Job: a barn-door leaf for the left and right sides of a spotlight, 6,000 a year. It shades the beam, and for transport it is the first to fold across the lens, under the top and bottom leaves.

Datum: its hinge axis, a 4 mm wire, and the middle of the leaf.
- Clips 14 mm wide grip both faces, 53 mm to each side of the middle, with an M3 screw through each pair 13 mm from the axis.
- Folded, it lies between the two wires of the neighbouring leaves, whose inner edges are 146 mm apart.
- Screw heads, 6 mm across, lie under the folded leaf 21 mm from the axis and 54 mm to each side. Their tops are 1.2 mm behind the hinge plane.
- It should shade about 100 mm ahead of the hinge.
- The hinge slips at about 1.6 N at the tip. The beam is hot, and reflections are unwanted.

This leaf has to lie flat in a shallow space, so it stays a plain sheet with no crease or rolled edge. It is 1 mm thick and centred on the hinge axis, which puts its rear face 0.5 mm behind the hinge plane and 0.7 mm clear of the screw heads.

At 136 mm wide it leaves 5 mm to the wire on either side when folded. It starts 5 mm from the axis, clear of the wire, and ends at 102. The corners have a 4 mm radius, as hands push them all day.

Aluminium 5052-H32 gives a leaf of about 35 g. Its weight, some 55 mm from the axis, makes 0.02 N·m, against about 0.16 that the hinge can hold. Steel would weigh three times as much for no gain.

The outline and two 3.4 mm holes are laser-cut. Powder coating on both faces kills reflections.

The part in FreeCAD (millimetres):

```python
"""Side leaf. The hinge runs along x; the leaf points along y, its beam side is -z."""

import FreeCAD as App
import Part
from FreeCAD import Vector

CLEAR = {3: 3.4, 4: 4.5, 5: 5.5, 8: 8.5}  # clearance holes
LEAF_T, LEAF_ROOT, LEAF_CORNER = 1, 5, 4
SIDE_W, SIDE_L = 136, 102
CLIP_X = 53
CLIP_SCREW_AT = 13

leaf = Part.makeBox(
    SIDE_W, SIDE_L - LEAF_ROOT, LEAF_T, Vector(-SIDE_W / 2, LEAF_ROOT, -LEAF_T / 2)
)
corners = [e for e in leaf.Edges if abs(e.tangentAt(e.FirstParameter).z) > 0.99]
leaf = leaf.makeFillet(LEAF_CORNER, corners)

holes = [
    Part.makeCylinder(CLEAR[3] / 2, 2 * LEAF_T, Vector(x, CLIP_SCREW_AT, -LEAF_T))
    for x in (CLIP_X, -CLIP_X)
]

result = leaf.cut(holes)
Part.show(result)
```
